Design the tray that holds a toy's solar panel on its tilting arm. Origin on the hinge; x tailward, z up, in mm.

The panel is 40 × 30 × 3.9, weighs 6.7 g and sticks on two foam pads of 30 × 8 × 1. Two 1 mm leads leave its underside near x 14 and run to a motor, 6 in diameter and 12 long with a small pinion. Panel and motor arrive soldered together, so the motor has to pass the tray. A tug on the leads must not reach the solder.

The arm's top is at z 5.8. Its tongue rises 3.8 from there, x 1 to 11 and 2.03 thick, and is pushed in with up to 35 N. The arm fills the space below, from x -0.4 back; ahead of that it has a knuckle of radius 2.6 round the hinge. The knuckle turns between two fixed lugs of radius 3.3, which stand 5.6 apart on the roof.

The tray swings 26° tail down and 19° up. The roof lies 2.7 below the hinge, falls 4° and ends at x 28.5. A neck stands at x -12.3 and may serve as the upper stop. 100,000 yearly.

I start from the panel: a recess of 42 × 30.4 inside a 1 mm rim, in a tray of 44 × 32.4. The rim stands 1.3 above a 1.2 mm floor, enough to cover the foam and frame the panel's edge. The floor is at z 9, which leaves height for the swing over the roof.

A keel 4.6 wide at its root comes down from the floor to the arm's top. It holds a slot of 10 × 2.0 for the tongue, with 1.3 mm on each side. The slot opens through the floor, so the mould's core can form it from above and no slide is needed.

The wired motor drops end-on through a window of 12 × 9 behind the keel. The leads use the same window later. Just ahead of it a rib 0.15 high nips them against the panel, in the 1 mm that the foam leaves.

ABS suits the thin, flat shape. The keel ends in a round knob at the front, and the rear rim hangs in a shallow bow.

The model, in CadQuery:

```python
"""Tray."""

import cadquery as cq

DRAFT, RIB_DRAFT = 1.0, 0.6
WALL = 1.3
LEAD = 0.3  # lead-in chamfers
WIRE_NIP = 0.15
TRAY_X, TRAY_WIDTH, TRAY_Z, TRAY_FLOOR, TRAY_RIM = (-8.8, 35.2), 32.4, (9.0, 11.5), 1.2, 1.0
KEEL_X, KEEL_WIDTH, KEEL_STEP_X, KEEL_Z = (-2.8, 12.4), 4.4, -0.4, (2.8, 5.8)
TRAY_BOW = 1.8  # the rear rim hangs down in an arc
KNOB_X, KNOB_R, KNOB_Z = -4.3, 2.2, 3.2
TONGUE_X, TONGUE_THICK, TONGUE_HEIGHT = (1.0, 11.0), 2.0, 3.8
LEAD_RIB_X = 18.0
LEAD_WINDOW_X = (20.0, 32.0)
LEAD_WINDOW = 9.0
ON_FLOOR = (True, True, False)


def level(z):
    return cq.Workplane("XY", origin=(0, 0, z))


x0, x1 = TRAY_X
floor_top = TRAY_Z[0] + TRAY_FLOOR

bow = (
    cq.Workplane("YZ")
    .moveTo(TRAY_WIDTH / 2 - 0.5, TRAY_Z[0])
    .threePointArc((0, TRAY_Z[0] - TRAY_BOW), (0.5 - TRAY_WIDTH / 2, TRAY_Z[0]))
    .close()
    .extrude(x1)
)
rear_rim = (
    level(TRAY_Z[0])
    .center(x1 - 0.05 - TRAY_FLOOR / 2, 0)
    .rect(TRAY_FLOOR, TRAY_WIDTH)
    .extrude(-TRAY_BOW - 0.1, taper=DRAFT)
    .intersect(bow)
)
outline = cq.Sketch().rect(x1 - x0, TRAY_WIDTH).vertices().fillet(0.4)
tray = (
    level(TRAY_Z[1])
    .center((x0 + x1) / 2, 0)
    .placeSketch(outline)
    .extrude(TRAY_Z[0] - TRAY_Z[1], taper=DRAFT)
    .union(rear_rim)
)
pocket = (
    level(TRAY_Z[1])
    .center((x0 + x1) / 2, 0)
    .rect(x1 - x0 - 2 * TRAY_RIM, TRAY_WIDTH - 2 * TRAY_RIM)
    .extrude(floor_top - TRAY_Z[1], taper=DRAFT)
)
tray = tray.cut(pocket)

# keel with a round knob at its front
keel = (
    level(TRAY_Z[0])
    .center(sum(KEEL_X) / 2, 0)
    .rect(KEEL_X[1] - KEEL_X[0], KEEL_WIDTH + 0.2)
    .extrude(KEEL_Z[0] - TRAY_Z[0], taper=RIB_DRAFT)
    .cut(level(0).center(KEEL_STEP_X - 0.2, 0).box(20, 10, KEEL_Z[1], centered=(False, True, False)))
)
knob = (
    cq.Workplane("YZ", origin=(KNOB_X, 0, KNOB_Z))
    .circle(KNOB_R)
    .extrude(KEEL_X[0] - KNOB_X + 0.1)
    .faces("<X")
    .edges()
    .fillet(LEAD)
)
tray = tray.union(keel).union(knob)

# slot for the arm's tongue, and a window over the knob
tray = tray.cut(
    level(KEEL_Z[1])
    .center(sum(TONGUE_X) / 2, 0)
    .box(TONGUE_X[1] - TONGUE_X[0], TONGUE_THICK, TONGUE_HEIGHT + 0.3, centered=ON_FLOOR)
)
for a, b, width, z in (
    (*TONGUE_X, TONGUE_THICK + 0.2, KEEL_Z[1] + TONGUE_HEIGHT),
    (KNOB_X - 0.3, KEEL_X[0], KEEL_WIDTH + 0.6, TRAY_Z[0]),
):
    tray = tray.cut(
        level(floor_top)
        .center((a + b) / 2, 0)
        .rect(b - a + 0.1, width)
        .extrude(z - floor_top, taper=RIB_DRAFT)
    )

# a rib nips the leads against the panel; their window lets the wired motor through, with its pinion
tray = tray.union(level(floor_top).center(LEAD_RIB_X, 0).box(WALL, LEAD_WINDOW, WIRE_NIP, centered=ON_FLOOR))
tray = tray.cut(
    level(floor_top)
    .center(sum(LEAD_WINDOW_X) / 2, 0)
    .rect(LEAD_WINDOW_X[1] - LEAD_WINDOW_X[0], LEAD_WINDOW)
    .extrude(-TRAY_FLOOR)
    .edges("|Z")
    .fillet(2.0)
)

result = tray
```
